- Datum: the shoulder on the cylinder body where the boot starts; plus is toward the clutch fork.
- Body: groove 23.5 mm across from 0 to 4 mm, then a 25.5 mm spigot to 8.5 mm.
- Rod: 7.8 mm shank, widening to a 13 mm head from 53.5 to 58.5 mm. In the head is a groove 10.5 mm across, from 60.5 to 63.5 mm as delivered.
- Motion: the rod moves 24 mm in and 7 mm out, and leans 4° about a point at -10.1 mm, or -34.1 mm when fully in.
- Gearbox: a flat pad 15.5 mm from the axis, up to 13.5 mm.
- Job: keep mud and salt out of a clutch slave cylinder, let air in and out, and keep the rod in place before fitting, against a 12 N spring.
- Climate: -30 to 100 °C, with traces of brake fluid.
- 50,000 a year.

Brake fluid and weather point to EPDM. It is injection moulded round a core and blown off over the collar, so the beads must stretch and the wall stays even, about 1.2 mm in the folds.

Four folds, 25 mm over the crests, take the travel. The folding length of 45.7 mm shrinks to 21.7 mm, and eight walls need about 10 mm. The first root can't follow the rod, so it is 15.6 mm inside, which leaves the leaning shank 0.5 mm with the rod fully in. The next root, 12.8 mm inside, follows only partly; its clearance needs testing.

The collar is 29 mm across and clears the pad by 1 mm. Both beads are moulded 6% under their grooves, and a cone leads the large one over the spigot. Air passes through a 1.5 x 0.6 mm groove bent round that bead, on the pad's side.

Moulded at its delivered length, the boot stretches under the spring before fitting.

The part in FreeCAD (millimetres):

```python
"""Boot."""

import math

import FreeCAD as App
import Part
from FreeCAD import Vector

MOUTH_X = 30
FLOOR_X = -46.5
SHOULDER_X = 21.5
SPIGOT_D = 25.5
GROOVE_D = 23.5
GROOVE_W = 4
PISTON_L = 44
SOCKET_DEPTH = 14
PUSH_IN = 24
SOCKET_Z = PISTON_L - SOCKET_DEPTH
PISTON_X = FLOOR_X + PUSH_IN
ROD_GROOVE_D, ROD_GROOVE_Z, ROD_GROOVE_W = 10.5, 74.5, 3
ROD_X = PISTON_X + SOCKET_Z
COLLAR_D, COLLAR_L = 29, 10
FOLDS, FOLD_PITCH, FIRST_CREST, CREST_D, ROOT_D = 4, 12.2, 18.5, 26, 15
RIDGE_D, RIDGE_ROOT_D = 20.5, 17.5
THROAT_D, THROAT_Z = 17.5, 13.8  # the root behind the collar can't follow the rod's swing, so it is wider
SEAM_H = 0.2
SEAM_W = 0.4
FOLD_WALL = 1.6  # along the radius
BREATHER_W, BREATHER_H = 1.5, 0.6  # a labyrinth groove round the collar's bead, on the side that the gearbox shelters
BEAD_LEAD = 1.5  # the collar's bead climbs the spigot on this cone
BEAD_STRETCH = 1.06  # rubber beads are moulded smaller than their grooves
BOOT_L = ROD_X + ROD_GROOVE_Z + ROD_GROOVE_W - SHOULDER_X


def profile(points):
    """An outline through corners (a, b), or (a, b, radius) where they are rounded."""
    corners = [Vector(p[0], 0, p[1]) for p in points]
    bends = []
    for i, p in enumerate(points):
        corner = corners[i]
        if len(p) == 2:
            bends.append((corner,))
            continue
        radius = p[2]
        back = (corners[i - 1] - corner).normalize()
        ahead = (corners[(i + 1) % len(corners)] - corner).normalize()
        half = back.getAngle(ahead) / 2
        reach = radius / math.tan(half)
        middle = corner + (back + ahead).normalize() * (radius / math.sin(half) - radius)
        bends.append((corner + back * reach, middle, corner + ahead * reach))
    edges = []
    for last, bend in zip(bends[-1:] + bends, bends):
        edges.append(Part.LineSegment(last[-1], bend[0]).toShape())
        if len(bend) == 3:
            edges.append(Part.Arc(*bend).toShape())
    return Part.Face(Part.Wire(edges))


def revolved(face):
    """The face turned round the boot's axis."""
    return face.revolve(Vector(0, 0, 0), Vector(0, 0, 1), 360)


def thickened(face, width):
    """The face extruded to a width, half to each side."""
    return face.translated(Vector(0, -width / 2, 0)).extrude(Vector(0, width, 0))


def folds(inset, crest_round, root_round):
    """Corners (r, z, radius) of the bellows from its first crest to its last root, inset along the radius."""
    corners = []
    for k in range(FOLDS):
        z = FIRST_CREST + k * FOLD_PITCH
        root_d, root_z = (ROOT_D, z + FOLD_PITCH / 2) if k < FOLDS - 1 else (RIDGE_ROOT_D, BOOT_L - ROD_GROOVE_W - 1)
        corners += [(CREST_D / 2 - inset, z, crest_round), (root_d / 2 - inset, root_z, root_round)]
    return corners


def boot_room(past):
    """The room inside the boot, drawn on past both its beads."""
    collar_bead, rod_bead, bead_z = GROOVE_D / 2 / BEAD_STRETCH, ROD_GROOVE_D / 2 / BEAD_STRETCH, BOOT_L - ROD_GROOVE_W
    under_bead, over_spigot, end_wall = GROOVE_D / 2 + BREATHER_H, SPIGOT_D / 2 + BREATHER_H, MOUTH_X - SHOULDER_X + BREATHER_H
    room = revolved(profile([
        (0, -past), (collar_bead + BEAD_LEAD, -past), (collar_bead + BEAD_LEAD, 0), (collar_bead, BEAD_LEAD),
        (collar_bead, GROOVE_W), (SPIGOT_D / 2, GROOVE_W), (SPIGOT_D / 2, end_wall),
        (THROAT_D / 2 - FOLD_WALL, THROAT_Z - 0.1, 1.5),
        *folds(FOLD_WALL, 0.5, 1.5), (RIDGE_ROOT_D / 2 - FOLD_WALL, bead_z), (rod_bead, bead_z),
        (rod_bead, BOOT_L + past), (0, BOOT_L + past),
    ]))
    # breather: along the spigot, under the bead and out past the shoulder
    breather = thickened(profile([
        (0, -past), (COLLAR_D / 2 + 1, -past), (COLLAR_D / 2 + 1, BREATHER_H), (under_bead, BREATHER_H),
        (under_bead, GROOVE_W - BREATHER_H), (over_spigot, GROOVE_W - BREATHER_H), (over_spigot, end_wall), (0, end_wall),
    ]), BREATHER_W)
    return room.fuse(breather)


outside = [(COLLAR_D / 2, 0, 0.5), (COLLAR_D / 2, COLLAR_L, 1.2), (THROAT_D / 2, THROAT_Z, 0.6),
           *folds(0, 1.2, 0.6), (RIDGE_D / 2, BOOT_L - 1.5, 1), (RIDGE_ROOT_D / 2 - 1, BOOT_L, 1)]
boot = revolved(profile([(0, 0), *outside, (0, BOOT_L)]))
seam = thickened(
    profile([*outside, *((-r, z, radius) for r, z, radius in reversed(outside))]).makeOffset2D(SEAM_H),
    SEAM_W,
)

result = boot.fuse(seam).cut(boot_room(past=1)).removeSplitter()
Part.show(result)
```
